- Encloses the rear end of a sprayer drone's frame, with a radar and its wiring.
- Datum: the centre of the frame's upright rear face, which is 76 mm high.
- The frame offers two M4 threads in that face, 165 mm either side of the datum and 32 mm below it.
- Radar: 130 × 58 mm, centred, standing 30 mm out of the face, on a flange of 207 × 64 mm that ends flush with it. It looks rearward through the cover.
- A lead arches over the radar up to 50 mm above the datum. Screw heads 5 mm high stand at ±112 and ±142 mm.
- Air at 20 m/s, rotor wash, sun all season, pesticide and a daily hose.
- It comes off for repairs, with one key from behind.
- 2,000 a year.

The radar must see through the cover, which rules out metal and carbon. I mould it in unfilled ASA, which also stands up to sun.

It is a shell with a 2.5 mm wall, about 358 mm wide and 113 mm high at the rim, and 88 mm deep. That encloses the arching lead and leaves over 40 mm of air behind the radar. Flat facets with 4 mm edges stiffen the large faces. Roof, floor and sides all lean about 2°, so the shell draws straight off its core and needs no slides.

Air at 20 m/s presses on it with only ½ × 1.2 × 20² × 0.04 m² ≈ 10 N, so two M4 screws suffice. Each sits at the bottom of a deep well that opens to the rear. The screw clamps just the 2.5 mm floor at the rim, a long key reaches it from behind, and the well's own wall keeps the water in it out of the inside. The rim does not seal, though: it stands open by about 19 mm above the frame, where the lead comes in, and by 13 mm below. Hose water gets in there and runs out again along the sloping floor, so the radar and the entry of its lead must themselves be proof against a hose, to IP65.

The part in FreeCAD (millimetres):

```python
"""Tail cover. The finished part has its origin at the datum, y up and z to the rear; facets and screws are listed in the drone's axes, y to the rear and z up from the ground."""

import math
import FreeCAD as App
import Part
from FreeCAD import Vector

ARM_Z = 700  # height of the datum above the ground
CLEAR = {3: 3.4, 4: 4.5, 5: 5.5, 6: 6.6, 8: 8.4}
COVER_WALL = 2.5
COVER_RIM = 484
CHEEK_SCREW = (165, 668)
TAIL_FACETS = [((60, 572, 720), (-60, 572, 720), (0, 562, 650)), ((60, 572, 720), (-60, 572, 720), (0, 530, 758)), ((60, 572, 720), (90, 562, 650), (176, 520, 738)),
               ((0, 530, 758), (1, 530, 758), (0, 430, 762)), ((110, 530, 758), (176, 520, 738), (176, 420, 742)), ((176, 520, 738), (178, 520, 652), (181, 420, 652)),
               ((0, 562, 650), (1, 562, 650), (0, 462, 646))]
SIDES = (-1, 1)


def slope(angle):
    return math.tan(math.radians(angle))


def pegs(spots, d, z0, z1, draft):
    """Round bosses or holes, d across at z0; draft narrows them toward z1."""
    h = abs(z1 - z0)
    return [Part.makeCone(d / 2, d / 2 - h * slope(draft), h, Vector(x, y, z0), Vector(0, 0, z1 - z0)) for x, y in spots]


def faceted(facets, inside, wall=0, r=0):
    """A convex body, symmetric about x = 0, bounded by planes through three points each; r rounds its edges, and wall moves its skin inward."""
    body = Part.makeBox(2400, 2400, 2400, inside - Vector(1200, 1200, 1200))
    for facet in facets:
        for side in SIDES:
            a, b, c = (Vector(side * x, y, z) for x, y, z in facet)
            normal = (b - a).cross(c - a).normalize()
            if normal.dot(a - inside) < 0:
                normal = normal * -1
            if side < 0 or abs(normal.x) > 1e-9:
                waste = Part.makeBox(8000, 8000, 4000, Vector(-4000, -4000, 0))
                waste.Placement = App.Placement(a - normal * r, App.Rotation(Vector(0, 0, 1), normal)) * waste.Placement
                body = body.cut(waste)
    skin = body.Solids[0].makeOffsetShape(r - wall, 1e-4, inter=True)
    return Part.makeSolid(skin.Shells[0])


TAIL = App.Placement(Vector(0, COVER_RIM, ARM_Z), App.Rotation(Vector(0, 1, 1), 180))
TO_PART = TAIL.inverse().toMatrix()
CHEEK_SPOTS = [(s * CHEEK_SCREW[0], CHEEK_SCREW[1] - ARM_Z) for s in SIDES]


def screw_wells(spots, z):
    return pegs(spots, 8.6, z + COVER_WALL, z + 90, -1) + pegs(spots, CLEAR[4] + 0.4, z + COVER_WALL, z, 1)


tail = faceted(TAIL_FACETS, Vector(0, 500, ARM_Z), 0, 4).transformed(TO_PART)
tail = tail.common(Part.makeBox(500, 300, 150, Vector(-250, -150, 0)))

hollow = faceted(TAIL_FACETS, Vector(0, 500, ARM_Z), COVER_WALL, 4).transformed(TO_PART)
for post in pegs(CHEEK_SPOTS, 13, 0, 60, -1):
    hollow = hollow.cut(post)
tail = tail.cut(hollow)

for well in screw_wells(CHEEK_SPOTS, 0):
    tail = tail.cut(well)

result = tail.removeSplitter()
Part.show(result)
```
